- Job: top and sides of an instrument's base, carrying an oven, a lift tower and a stirrer, about 10 kg with all that they hold.
- Datum: turntable axis in plan, z = 0 on the bottom plate's top face, +x rearward. Top surface at z 71.
- Below: M4 screws at (70, 128, 155 and 295, ±125); two 4 mm pilot pins at (99, ±125).
- In front: a round drum, radius 128, on the axis.
- Against the top's underside: a 4 mm aluminium channel, 104 wide, from x 130 to 322, bolted to the drum. The screws of the oven's pilots and the tower's M5 at x 264 and 306 pass through it.
- Oven: four 6 mm pilots at (152 and 218, ±33); 8 mm cup foot at (187, 0); 32 mm cable bushing at (225, 0).
- Tower: M5 at (337, ±30), (264, ±30), (306, ±33); 4 mm dowels at (264, 0) and (337, 0); cable window 10 x 48 at (316, 0). Its rear face is at x 353.5.
- Stirrer: M4 at (262, -117.5) and (314, -84.5).
- Earth stud, M4, at (280, 64).
- Rear connectors at x 325 stay reachable.
- Width at most 300. Splashes of methanol reagent.
- Yearly need: 250.

The deck has to locate the oven and the tower as well as cover the base. The channel under it takes most of their bending, which a flat 2 mm sheet could not. I choose 2 mm DC01 steel, about three times as stiff as aluminium of the same thickness, laser-cut with seven bends and powder-coated against splashes.

The sides turn in at the bottom as 22 mm flanges, which take pressed-in nuts for the screws from below. Only the holes that locate are close: 4.05 mm for pins and dowels, 6.05 mm for the oven's pilots, all reamed in a jig. The screws have clearance, so they don't fight the pins.

The top runs back to x 363 to carry the tower, 38 mm past the connectors. The side walls slant away there, so that hands reach the plugs. A short lip stiffens the rear edge.

The front is cut to 128.5 mm radius round the drum, with narrow returns closing the corners. The cable window is 16 by 54 mm, larger than the tower's own, so no lead rubs on the sheet's edge.

The model, in FreeCAD:

```python
"""Deck. The base's cover: top, sides, feet flanges, rear lip and the two returns beside the drum."""

import FreeCAD as App
import Part
from FreeCAD import Vector
from math import sin, tan


def at_height(places, z):
    return [(p[0], p[1], z) for p in places]


def mirrored(*places):
    """Each place on the near side and on the far side."""
    return [(p[0], side * p[1], *p[2:]) for side in (-1, 1) for p in places]


UP = Vector(0, 0, 1)
DOWN = Vector(0, 0, -1)
CLEAR = {3: 3.4, 4: 4.5, 5: 5.5}
CLINCH_HOLE = {3: 4.2, 4: 5.4}
PILOT_PLAY = 0.05
PIN_D = 4  # Dowels and pilot pins
PIN_HOLE = PIN_D + PILOT_PLAY
FOOT_H = 5
PLATE_T = 2
FLOOR_Z = FOOT_H + PLATE_T
DECK_Z, BASE_HALF, BASE_REAR, DECK_REAR = 78, 140, 325, 363
OVERHANG_Z, LIP_Z = 22, 61
DECK_FLANGE = 22
REAR_FEET = mirrored((295, 125))
DECK_SCREWS = mirrored((70, 125), (128, 125))
TRAY_SCREWS = mirrored((155, 125))
DECK_PINS = mirrored((99, 125))
DECK_BOND = (280, 64)
DRUM_R = 128
VIAL_R = 187
OVEN_SEAM = -2
OVEN_LEGS = mirrored(*((OVEN_SEAM + s * 33, 33) for s in (-1, 1)))
LEG_PILOT = 6
OVEN_CABLE_X = 38
OVEN_CABLE_HOLE = 32
CUP_FOOT = 8
TOWER_X = 292
TOWER_SCREWS, FRAME_SCREWS, TOWER_DOWELS = mirrored((45, 30)), mirrored((-28, 30), (14, 33)), [(-28, 0), (45, 0)]
LOOM_X = 24
LOOM_WINDOW = (10, 48)
STIRRER_AT = (270, -99.5)
STIRRER_SCREWS = [(-8, -18), (44, 15)]


def profile(*corners):
    """A polygon. A corner (point, r) is rounded by r."""
    points, edges, ends = [c[0] for c in corners], [], []
    for k, (p, r) in enumerate(corners):
        if r == 0:
            ends.append((p, p, None))
            continue
        u, v = (points[k - 1] - p).normalize(), (points[(k + 1) % len(points)] - p).normalize()
        half = u.getAngle(v) / 2
        reach = r / tan(half)
        ends.append((p + u * reach, p + v * reach, p + (u + v).normalize() * (r / sin(half) - r)))
    for (a, b, middle), following in zip(ends, ends[1:] + ends[:1]):
        if middle is not None:
            edges.append(Part.Arc(a, middle, b).toShape())
        edges.append(Part.LineSegment(b, following[0]).toShape())
    return Part.Face(Part.Wire(edges))


def bent(t, normal, *path):
    """The section of a bent sheet along its outside corners, turning left about the normal. The inside radius is one thickness."""
    points = [Vector(*p) for p in path]
    lefts = [normal.cross(b - a).normalize() for a, b in zip(points, points[1:])]
    outside, inside = [], []
    for k, p in enumerate(points):
        m, n = lefts[max(k - 1, 0)], lefts[min(k, len(lefts) - 1)]
        q = p + (m + n) * (t / (1 + m.dot(n)))
        r = t if 0 < k < len(lefts) else 0
        outside.append((p, r and r + t))
        inside.append((q, r))
    return profile(*outside, *inside[::-1])


def drill(places, way, d, depth):
    """Holes from places on a face that looks that way."""
    return [Part.makeCylinder(d / 2, depth, Vector(*p), way * -1) for p in places]


def block(x, y, z):
    """A box between two limits on each axis."""
    return Part.makeBox(abs(x[1] - x[0]), abs(y[1] - y[0]), abs(z[1] - z[0]), Vector(min(x), min(y), min(z)))


def shifted(places, by):
    return [(p[0] + by[0], p[1] + by[1]) for p in places]


DECK_WINDOW = (LOOM_WINDOW[0] + 6, LOOM_WINDOW[1] + 6)

high, bend, t = DECK_Z - FLOOR_Z, 2 * PLATE_T, PLATE_T
flat_half, flange_y = BASE_HALF - bend, BASE_HALF - DECK_FLANGE

# Top, sides and feet flanges
section = bent(
    t, Vector(1, 0, 0),
    (bend, flange_y, 0), (bend, BASE_HALF, 0), (bend, BASE_HALF, high),
    (bend, -BASE_HALF, high), (bend, -BASE_HALF, 0), (bend, -flange_y, 0),
)
deck = section.extrude(Vector(DECK_REAR - bend, 0, 0))

# Room under the overhang, at the rear bend and at the flanges' rear ends
overhang = Part.Face(Part.makePolygon([
    Vector(BASE_REAR, -BASE_HALF, 0),
    Vector(DECK_REAR, -BASE_HALF, 0),
    Vector(DECK_REAR, -BASE_HALF, LIP_Z - FLOOR_Z),
    Vector(BASE_REAR, -BASE_HALF, OVERHANG_Z - FLOOR_Z),
    Vector(BASE_REAR, -BASE_HALF, 0),
])).extrude(Vector(0, 2 * BASE_HALF, 0))
deck = deck.cut(overhang)
deck = deck.cut(block((DECK_REAR - bend, DECK_REAR), (-BASE_HALF, BASE_HALF), (high - bend, high)))
deck = deck.cut(block((BASE_REAR - 5, BASE_REAR), (-flat_half, flat_half), (0, t)))

# Rear lip
section = bent(
    t, Vector(0, -1, 0),
    (DECK_REAR, -flat_half, LIP_Z - FLOOR_Z), (DECK_REAR, -flat_half, high), (0, -flat_half, high),
)
deck = deck.fuse(section.extrude(Vector(0, 2 * flat_half, 0))).removeSplitter()

# Returns beside the drum
section = bent(t, UP, (0, -DRUM_R - 1.5, bend), (0, -BASE_HALF, bend), (2 * bend, -BASE_HALF, bend))
near = section.extrude(Vector(0, 0, high - 2 * bend))
far = near.mirror(Vector(0, 0, 0), Vector(0, 1, 0))
deck = deck.multiFuse([near, far]).removeSplitter()
deck = deck.cut(Part.makeCylinder(DRUM_R + 0.5, high))

# Holes in the flanges
holes = drill(at_height(DECK_SCREWS + TRAY_SCREWS + REAR_FEET, 0), DOWN, CLINCH_HOLE[4], t)
holes += drill(at_height(DECK_PINS, 0), DOWN, PIN_HOLE, t)

# Holes in the top
for places, d in (
    (shifted(STIRRER_SCREWS, STIRRER_AT), CLEAR[4]),
    (shifted(OVEN_LEGS, (VIAL_R, 0)), LEG_PILOT + PILOT_PLAY),
    ([(VIAL_R, 0)], CUP_FOOT + 0.5),
    ([(VIAL_R + OVEN_CABLE_X, 0)], OVEN_CABLE_HOLE),
    (shifted(TOWER_SCREWS + FRAME_SCREWS, (TOWER_X, 0)), CLEAR[5]),
    (shifted(TOWER_DOWELS, (TOWER_X, 0)), PIN_HOLE),
    ([DECK_BOND], 4),
):
    holes += drill(at_height(places, high), UP, d, t)

# Wider than the tower's window, so that no lead touches the sheet's edge
window_x, (window_w, window_l) = TOWER_X + LOOM_X, DECK_WINDOW
window = block(
    (window_x - window_w / 2, window_x + window_w / 2), (-window_l / 2, window_l / 2), (high - t, high)
)
holes.append(window.makeFillet(7.5, [e for e in window.Edges if e.BoundBox.ZLength > t / 2]))

result = deck.cut(holes).removeSplitter()
Part.show(result)
```
